This plate closes the tail of a cargo drone and sits between the pusher motor and the two brackets that carry it.

Interfaces, with y from the centre line and z up from the main legs' feet, aircraft level:
- Motor foot: four M4 threads at y = ±22, z = 695 and 725; shaft axis at z = 710, with its end close to the plate.
- Brackets: 2 mm flanges on the front face, behind the same four screws.
- Shelf below: a tab 40 × 6 mm comes through at z = 600.
- Three 5 mm motor leads pass at z = 630.
- The tail's inside here is about 95 mm wide and runs from z = 552 to 751.

Thrust peaks near 150 N and torque at 8.4 N m. Cooling air that enters through two 20 mm holes in the nose must leave here. The outer face is in the weather. Yearly need: 60.

The screws sit 26.6 mm from the axis, so peak torque puts 8.4 / (4 × 0.0266) = 79 N on each. That is little, but the joint must stay tight while the motor shakes it. Plywood would creep under the screw heads. I take 3 mm 6061-T6, so the stack from motor to bracket is metal throughout.

It is a flat part, and everything on it is an outline or a hole, so one laser cut makes it; then it is tumbled and painted on the outer face only. A 70 mm circle round the shaft axis is masked for the motor's 66 mm foot, because paint in the joint would creep too and let the screws slacken.

The four holes are 4.5 mm, and a 30 mm hole clears the shaft's end. The shelf's slot has 0.2 mm of play. The leads get a 28 × 9 mm slot, large enough for a rubber lining.

Three more slots of that size let the air out. Together they open about 700 mm², against 628 mm² for the two inlets, so the outlet does not choke the flow.

The model, in CadQuery:

```python
"""Firewall, drawn flat: x is the aircraft's y, y its height z above the feet, and z points aft from the middle of the plate's thickness."""

import math
import cadquery as cq

BOND, BUTT = 0.12, 0.16  # glue lines on a face, and between the edges of two skins
PLAY = 0.2  # in laser-cut holes and slots
PLY_FRAME = 6
HULL_WALL = 2.1
CLEAR = {3: 3.4, 4: 4.5, 5: 5.5, 6: 6.6, 8: 8.4}  # ISO 273 clearance holes
HULL = [
    (0, 12, 414, 438, 2.0, 2.0, 426, 0.2),
    (30, 47, 367, 487, 2.1, 2.2, 426, 0.12),
    (100, 87, 326, 565, 2.15, 2.45, 428, 0.09),
    (220, 127, 299, 642, 2.25, 3.15, 432, 0.075),
    (470, 170, 278, 731, 2.3, 3.7, 450, 0.065),
    (800, 188, 270, 787, 2.5, 2.9, 485, 0.065),
    (1300, 192, 271, 813, 2.6, 2.5, 530, 0.065),
    (1700, 186, 282, 811, 2.9, 2.4, 572, 0.065),
    (2040, 168, 302, 781, 3.7, 2.15, 616, 0.065),
    (2250, 137, 340, 766, 4.0, 2.05, 650, 0.07),
    (2420, 98, 420, 757, 3.5, 2.1, 678, 0.08),
    (2580, 47, 558, 753, 2.9, 2.4, 695, 0.095),
]
HULL_SPANS = 16
TAIL_X = 2570
FOOT_HOLES = [(x, y) for x in (-15, 15) for y in (-22, 22)]  # the motors' M4 pattern
PUSHER_Z, FIREWALL_T, TAIL_SHELF_Z = 710, 3, 600
FIREWALL_SLOT, TAIL_LEAD_Z, OUTLET_Z = (28, 9), 630, (648, 613, 585)


def steps(first, last, count):
    return [first + (last - first) * k / count for k in range(count + 1)]


def battens(rows, measure=float):
    """Natural cubic splines through the columns of a table, as a function of its first column."""
    knots = [measure(row[0]) for row in rows]
    gaps = [b - a for a, b in zip(knots, knots[1:])]
    columns = list(zip(*rows))[1:]
    bends = [[0.0] * len(knots) for _ in columns]
    for v, bend in zip(columns, bends):
        for k in list(range(1, len(knots) - 1)) * 30:
            kink = (v[k + 1] - v[k]) / gaps[k] - (v[k] - v[k - 1]) / gaps[k - 1]
            bend[k] = (6 * kink - gaps[k - 1] * bend[k - 1] - gaps[k] * bend[k + 1]) / (2 * (gaps[k - 1] + gaps[k]))

    def row(x):
        k = min(max(sum(knot <= measure(x) for knot in knots) - 1, 0), len(knots) - 2)
        a, b = (knots[k + 1] - measure(x)) / gaps[k], (measure(x) - knots[k]) / gaps[k]
        return [a * v[k] + b * v[k + 1] + ((a ** 3 - a) * m[k] + (b ** 3 - b) * m[k + 1]) * gaps[k] ** 2 / 6 for v, m in zip(columns, bends)]

    return row


hull_row = battens(HULL, lambda x: math.sqrt(x + 3))  # fair over the root of x, which rounds the nose


def oval(angle, fullness):
    c, s = math.cos(math.radians(angle)), math.sin(math.radians(angle))
    reach = (abs(c) ** fullness + abs(s) ** fullness) ** (-1 / fullness)
    return reach * c, reach * s


def hull_surface(x, angle):
    """The right side's outer face: -90 degrees is the keel, 90 the crown."""
    half, keel, crown, above, below, widest, draft = hull_row(x)
    across, up = oval(angle, above if angle > 0 else below)
    height = crown - widest if angle > 0 else widest - keel
    return cq.Vector(x, BUTT / 2 + half * across, widest + (height - draft * half * abs(across)) * up)


def hull_normal(x, angle):
    return (hull_surface(x, angle + 0.05) - hull_surface(x, angle - 0.05)).cross(hull_surface(x + 0.05, angle) - hull_surface(x - 0.05, angle)).normalized()


def hull_point(x, angle, depth=0):
    """The point of station x that lies so deep under the outer face."""
    n = hull_normal(x, angle)
    return hull_surface(x, angle) - cq.Vector(0, n.y if abs(angle) < 90 else 0, n.z) * (depth / (1 - n.x ** 2))


def hull_side(x, depth):
    return [hull_point(x, angle, depth) for angle in steps(-90, 90, HULL_SPANS)]


def frame_area(x, thickness=PLY_FRAME, gap=BOND):
    """The inside of the fuselage at the narrower face of a plate, drawn on the plate's underside."""
    faces = [hull_side(x + d, HULL_WALL + gap) for d in (-thickness / 2, thickness / 2)]
    right = [(front if hull_normal(x, angle).x < 0 else rear) for angle, front, rear in zip(steps(-90, 90, HULL_SPANS), *faces)]
    right = [(p.y if 0 < k < HULL_SPANS else 0, p.z) for k, p in enumerate(right)]
    left = [(-y, z) for y, z in right[::-1]]
    parameters = [float(k) for k in range(HULL_SPANS + 1)]
    return (
        cq.Workplane("XY", origin=(0, 0, -thickness / 2))
        .spline(right, parameters=parameters)
        .spline(left, parameters=parameters)
        .wire()
    )


TAB_W = 40

result = (
    frame_area(TAIL_X - FIREWALL_T / 2, FIREWALL_T)
    .pushPoints([(y, PUSHER_Z + z) for z, y in FOOT_HOLES])
    .circle(CLEAR[4] / 2)
    .pushPoints([(0, PUSHER_Z)])
    .circle(15)
    .pushPoints([(0, TAIL_SHELF_Z)])
    .rect(TAB_W + PLAY, PLY_FRAME + PLAY)
    .pushPoints([(0, z) for z in (TAIL_LEAD_Z, *OUTLET_Z)])  # the phase leads' way, and outlets for cooling air
    .slot2D(*FIREWALL_SLOT)
    .extrude(FIREWALL_T)
)
```
